Needed: 5,000 inner rings a year for a greased, self-aligning roller bearing. The datum is the bearing's centre.

- Shaft: 55 mm m6, shoulder fillet up to 1.5 mm. The ring is 25 mm wide and goes on warm, at up to 120 °C.
- Rollers: two rows of 19 barrels, 10.4 mm diameter, 8.8 long, profile radius 44. Centres lie at 39.3 mm radius, 6.2 mm either side of the middle. Axes lean 9 degrees, nearer the shaft at the outer ends. The top roller presses with 14 kN.
- Cage: slides on from one side. Its central rib, 2 mm wide with a 70.1 mm bore, must be guided by this ring. Its prongs hold the rollers from moving outward and end 8 mm from the middle.
- With the set outside the outer ring, no roller may slide out endwise. Yet each must go in by hand, with the cage already in place.

Two concave raceways of 45 mm profile radius carry the barrels, 2% more than the barrels' 44, so that load stays off the roller edges.

Between them is a 70 mm land, 2.5 mm wide, that guides the cage's rib with 0.1 mm play. The side flanges have the same diameter, so the cage passes over them. They stand 1.3 mm over the raceway, with guiding faces parallel to the roller ends and 0.2 mm away.

Each flange has one filling notch, R6 and 0.65 mm deep, on opposite sides of the ring. The sill that remains stops a straight roller; a tipped one snaps in past the prongs.

The ring is 100Cr6, forged, turned from both sides, notched, hardened, ground and honed. A small relief at each flange root lets the grinding wheel run out. The bore corners are R2, to clear the shaft's fillet.

The part in CadQuery (millimetres):

```python
"""Inner ring."""

from math import acos, asin, cos, radians, sin, sqrt, tan
import cadquery as cq

BORE = 55
WIDTH = 25
CORNER_R = 2
SPHERE_R = 45
CONTACT_ANGLE = 9
CLEARANCE = 0.08  # radial, class C3, set by choosing the rollers' grade
ROLLER_D = 10.4
ROLLER_L = 8.8
CONTACT_R = ROLLER_D / 2 + CLEARANCE / 4  # from a roller's centre to either raceway
PITCH_R = SPHERE_R - CONTACT_R
FLANGE_D = 70  # the land between the raceways has the same diameter
FLANGE_CHAMFER, FLANGE_EDGE = 0.6, 0.2  # toward the face and toward the rollers
FLANGE_GAP = 0.2  # to the roller ends
RELIEF_R, RELIEF_DEPTH = 0.5, 0.1  # run-out for the grinding wheel, beyond the barrel's end
NOTCH_R, NOTCH_DEPTH = 6, 0.65


def from_roller(out, along):
    """Radius and height of a point that lies outward from a roller's centre and along its axis."""
    a = radians(CONTACT_ANGLE)
    return (PITCH_R + out) * cos(a) - along * sin(a), (PITCH_R + out) * sin(a) + along * cos(a)


RACE_CENTRE = from_roller(SPHERE_R - CONTACT_R, 0)
FLANGE_AT = ROLLER_L / 2 + FLANGE_GAP
RELIEF_DIST = SPHERE_R + RELIEF_DEPTH - RELIEF_R  # from the raceway's centre to the relief's
RELIEF_OUT = SPHERE_R - CONTACT_R - sqrt(RELIEF_DIST ** 2 - (FLANGE_AT - RELIEF_R) ** 2)
RELIEF_CENTRE = from_roller(RELIEF_OUT, FLANGE_AT - RELIEF_R)
FLANGE_ROOT = from_roller(RELIEF_OUT, FLANGE_AT)
FLANGE_TOP = FLANGE_D / 2, FLANGE_ROOT[1] + (FLANGE_D / 2 - FLANGE_ROOT[0]) * tan(radians(CONTACT_ANGLE))
NOTCH_AT = FLANGE_D / 2 - NOTCH_DEPTH + NOTCH_R

# the raceway runs from the land to the relief
RACE_START = FLANGE_D / 2, RACE_CENTRE[1] - sqrt(SPHERE_R ** 2 - (RACE_CENTRE[0] - FLANGE_D / 2) ** 2)
RACE_END_ANGLE = asin((FLANGE_AT - RELIEF_R) / RELIEF_DIST) - acos(
    (SPHERE_R ** 2 + RELIEF_DIST ** 2 - RELIEF_R ** 2) / (2 * SPHERE_R * RELIEF_DIST)
)
RACE_END = from_roller(SPHERE_R - CONTACT_R - SPHERE_R * cos(RACE_END_ANGLE), SPHERE_R * sin(RACE_END_ANGLE))

ring = (
    cq.Workplane("XZ")
    .moveTo(BORE / 2, 0)
    .lineTo(FLANGE_D / 2, 0)
    .lineTo(*RACE_START)
    .threePointArc(from_roller(-CONTACT_R, 0), RACE_END)  # raceway
    .threePointArc(from_roller(RELIEF_OUT - RELIEF_R, FLANGE_AT - RELIEF_R), FLANGE_ROOT)  # relief
    .lineTo(
        FLANGE_TOP[0] - FLANGE_EDGE * cos(radians(CONTACT_ANGLE)),
        FLANGE_TOP[1] - FLANGE_EDGE * sin(radians(CONTACT_ANGLE)),
    )  # flange
    .lineTo(FLANGE_D / 2, FLANGE_TOP[1] + FLANGE_EDGE)
    .lineTo(FLANGE_D / 2, WIDTH / 2 - FLANGE_CHAMFER)
    .lineTo(FLANGE_D / 2 - FLANGE_CHAMFER, WIDTH / 2)
    .lineTo(BORE / 2 + CORNER_R, WIDTH / 2)
    .threePointArc(
        (BORE / 2 + CORNER_R * (1 - sqrt(0.5)), WIDTH / 2 - CORNER_R * (1 - sqrt(0.5))),
        (BORE / 2, WIDTH / 2 - CORNER_R),
    )
    .close()
    .revolve(360, (0, 0), (0, 1))
    .mirror("XY", union=True)
)

# filling notches, opposite each other
notch = (
    cq.Workplane("XY", origin=(NOTCH_AT, 0, RELIEF_CENTRE[1]))
    .circle(NOTCH_R)
    .extrude(WIDTH / 2)
)
result = ring.cut(notch).cut(notch.rotate((0, 0, 0), (0, 1, 0), 180))
```
